- Heights are from the foot; the axis is the datum.
- The plunger rises 10 mm with a piston and draws one gripper jaw 8.3 mm inward.
- Piston: socket 18.15 x 12.08 mm, 2.5 deep, long side along the jaw's travel; an M6 bolt enters 9 mm from below.
- Housing: 11 mm bore from height 13 to 59 with the piston down, and an X-ring at height 16, 10.5 mm inside before the plunger enters.
- The jaw's slot cuts the bore's front from height 32.75 to 53.25, piston down. Its floor lies 2 mm in front of the axis.
- Jaw: groove 6 wide and 5.5 deep in its back, 2.04 mm in front of the axis. It leans outward 39.7° and crosses the axis at height 38.
- The plunger goes in from below, through the ring, and must find the groove.
- Load: 670 N of thrust, twice that if one jaw takes all. Greased. 400 a year.

Everything that works must pass through an 11 mm bore and its ring, so tooth and rod are one piece, cut from the round. It is turned from 16MnCr5, milled, case-hardened, ground to 10.94 mm and chromed. The tip has a 60° centre hole, 2.1 mm at the mouth, with a 1 mm pilot. In a plain 90° cone of that mouth, a 60° grinding centre would stand on its point, 0.8 mm short of its seat. Here the point reaches 1.8 mm down and the pilot 1.9 mm, so the centre bears on the cone.

Up to height 22.5 the rod stays round for the seal; with the piston up, that ends 0.25 mm below the slot. Above it the front is milled away to 1.75 mm before the axis. This leaves a blade 7.2 mm thick that still includes the full diameter, so the bore's wall takes the side force.

One tooth remains on the blade, 5.92 mm wide and slanting 39.7°. Its crest lies within a 10.4 mm round, so it doesn't touch the ring on the way in. A 45° nose leads it into the jaw's groove.

The foot is an 18 mm collar with flats 12 mm apart. The flats stop the tooth from turning, and the collar's length resists tipping when one jaw takes all the thrust.

The part in build123d (millimetres):

```python
"""Right plunger."""

from math import atan2, cos, degrees, radians, tan
from typing import NamedTuple
from build123d import *

class Drilling(NamedTuple):
    """A drilled hole; its first `length` is tapped (with a pitch) or reamed (without) to `size`."""

    drill: float
    deep: float
    size: float = 0
    length: float = 0
    pitch: float = 0
    mouth: float = 0  # diameter of the 90 degree countersink


DRILL_POINT = 140
FINE_EDGE = 0.3  # chamfer on the collar and its flats
HEIGHT = 83
BAND_HIGH = 42
JAW_Z = HEIGHT - BAND_HIGH / 2
JAW_STROKE = 8.3
STROKE = 10
WEDGE = degrees(atan2(JAW_STROKE, STROKE))
PLAY = 0.08  # of the flat sliding fits before coating; the coats leave 0.035 or more
FOOT_WIDE = 20
ROD_D = 11
ROD_BACK = 2  # behind the slot's floor: the bore wraps 220 degrees of the blade and backs the wedge's side force
DISH_Z = 7.5
RIM_TOP = 14
COLLAR_D, COLLAR_FLATS, COLLAR_HIGH = 18, 12, 2.8  # the plunger's foot
SOCKET_DEEP = 2.5
PLUNGER_Z = DISH_Z + RIM_TOP - SOCKET_DEEP
PLUNGER_D = ROD_D - 0.06  # as ground; chromed, it has 0.045 of play in the coated bore
RUNOUT_DEEP, RUNOUT_LONG, RUNOUT_RADIUS = 0.2, 1.5, 0.6  # grinding relief above the collar
CENTRE_D, CENTRE_PILOT, CENTRE_DEEP = 2.1, 1, 1.9  # 60 degree centre hole in the tip; its pilot clears the centre's point
GROOVE_WIDE = 6
ROOT_RADIUS = 0.5
TOOTH_WIDE, TOOTH_ROOT = GROOVE_WIDE - PLAY, 0.25 - ROD_BACK
TOOTH_Z = JAW_Z - STROKE / 2 - PLUNGER_Z  # where the tooth's middle crosses the axis
HEEL_Z, PLUNGER_LONG = TOOTH_Z - 8, TOOTH_Z + 10
NOSE_Z = TOOTH_Z + 5
CREST_D = 10.4  # the tooth passes through the seated rod ring, 10.5 inside, without touching it
SHANK_LONG = JAW_Z - FOOT_WIDE / 2 - STROKE - PLUNGER_Z - 0.5
LEAD_DEEP, LEAD_LONG = 0.4, 1.5  # cones that ease the tip and the shoulder through the rod seal
PLUNGER_TAP = Drilling(5, 14, 6, 11, 1, 6.6)
DOWN = (0, 0, -1)


def on_face(at, looks, sunk=0):
    """A place on a face, or sunk below it, with z out of the face."""
    return Plane(at, z_dir=looks).offset(-sunk).location


def front_plane(y):
    """A plane at y that looks to the front; its sketch axes are x and z."""
    return Plane.XZ.offset(-y)


def drill(hole, places, looks):
    """Cuts a Drilling at each of the places into the part that is being built."""
    r, wide = hole.drill / 2, (hole.size or hole.drill) / 2
    rim = max(hole.mouth / 2, wide)
    point = r / tan(radians(DRILL_POINT / 2))
    corners = [(0, 0), (rim, 0), (wide, wide - rim)]
    if hole.size:
        corners += [(wide, -hole.length), (r, -hole.length)]
    corners += [(r, -hole.deep), (0, -hole.deep - point)]
    with BuildPart(mode=Mode.PRIVATE) as tool:
        with BuildSketch(Plane.XZ):
            Polygon(*dict.fromkeys(corners), align=None)
        revolve(axis=Axis.Z)
    with Locations(*[on_face(at, looks) for at in places]):
        add(tool.part, mode=Mode.SUBTRACT)


def plunger_profile(stock=0):
    """The turned outline as (radius, height), from the foot to the tip; stock is left on the ground lands."""
    r, collar, more = PLUNGER_D / 2, COLLAR_D / 2, stock * LEAD_LONG / LEAD_DEEP
    return [
        (collar - FINE_EDGE, 0),
        (collar, FINE_EDGE),
        (collar, COLLAR_HIGH - FINE_EDGE),
        (collar - FINE_EDGE, COLLAR_HIGH),
        (r - RUNOUT_DEEP, COLLAR_HIGH),
        (r - RUNOUT_DEEP, COLLAR_HIGH + RUNOUT_LONG / 2),
        (r + stock, COLLAR_HIGH + RUNOUT_LONG + more),
        (r + stock, SHANK_LONG - LEAD_LONG - more),
        (r - LEAD_DEEP, SHANK_LONG),
        (r + stock, SHANK_LONG + LEAD_LONG + more),
        (r + stock, PLUNGER_LONG - LEAD_LONG - more),
        (r - LEAD_DEEP, PLUNGER_LONG),
    ]


def tooth_outline(stock=0):
    """The tooth as (x, z): up its outer flank, over its nose and down its inner flank; stock is left on the flanks."""
    slope, half = tan(radians(WEDGE)), TOOTH_WIDE / 2 / cos(radians(WEDGE))
    nose = (1 + slope) * (NOSE_Z - TOOTH_Z) - half  # height of the nose's face over the tooth's middle
    half += stock / cos(radians(WEDGE))
    heel = HEEL_Z - TOOTH_Z
    corners = [(half, heel), (half, (nose - half) / (1 + slope)), (-half, (nose + half) / (1 + slope)), (-half, heel)]
    return [(x + slope * z, TOOTH_Z + z) for x, z in corners]


def centre_outline():
    """The tip's centre hole as (radius, height), from its mouth to the bottom of its pilot."""
    rim, pilot, slope = CENTRE_D / 2, CENTRE_PILOT / 2, tan(radians(30))
    return [
        (rim, PLUNGER_LONG),
        (pilot, PLUNGER_LONG - (rim - pilot) / slope),
        (pilot, PLUNGER_LONG - CENTRE_DEEP),
        (0, PLUNGER_LONG - CENTRE_DEEP - pilot * slope),
    ]


# Above the shank the front is cut away, all but the slanting tooth
with BuildPart(mode=Mode.PRIVATE) as scoop:
    with BuildSketch(front_plane(TOOTH_ROOT)) as room:
        with Locations((0, SHANK_LONG)):
            Rectangle(3 * ROD_D, PLUNGER_LONG, align=(Align.CENTER, Align.MIN))
        Polygon(*tooth_outline(), align=None, mode=Mode.SUBTRACT)
        fillet(room.vertices().group_by(Axis.Y)[-2], ROOT_RADIUS)
    extrude(amount=ROD_D)
    fillet(scoop.edges().group_by(Axis.Y)[-1], ROOT_RADIUS)
with BuildPart() as plunger:
    with BuildSketch(Plane.XZ) as half:
        Polygon((0, 0), *plunger_profile(), *centre_outline(), align=None)
        fillet(half.vertices().sort_by_distance((PLUNGER_D / 2, COLLAR_HIGH, 0))[0], RUNOUT_RADIUS)
    revolve(axis=Axis.Z)
    add(scoop.part, mode=Mode.SUBTRACT)
    # Crest of the tooth
    with BuildSketch(Plane.XY.offset(SHANK_LONG + LEAD_LONG)):
        with Locations((0, TOOTH_ROOT)):
            Rectangle(ROD_D, ROD_D, align=(Align.CENTER, Align.MAX))
        Circle(CREST_D / 2, mode=Mode.SUBTRACT)
    extrude(amount=PLUNGER_LONG - SHANK_LONG, mode=Mode.SUBTRACT)
    # Flats on the collar, each with its lead-in
    with BuildSketch(Plane.YZ) as end_view:
        Rectangle(COLLAR_FLATS, PLUNGER_LONG, align=(Align.CENTER, Align.MIN))
        chamfer(end_view.vertices().group_by(Axis.Y)[0], FINE_EDGE)
    extrude(amount=COLLAR_D, both=True, mode=Mode.INTERSECT)
    drill(PLUNGER_TAP, [(0, 0, 0)], DOWN)

result = plunger.part
```
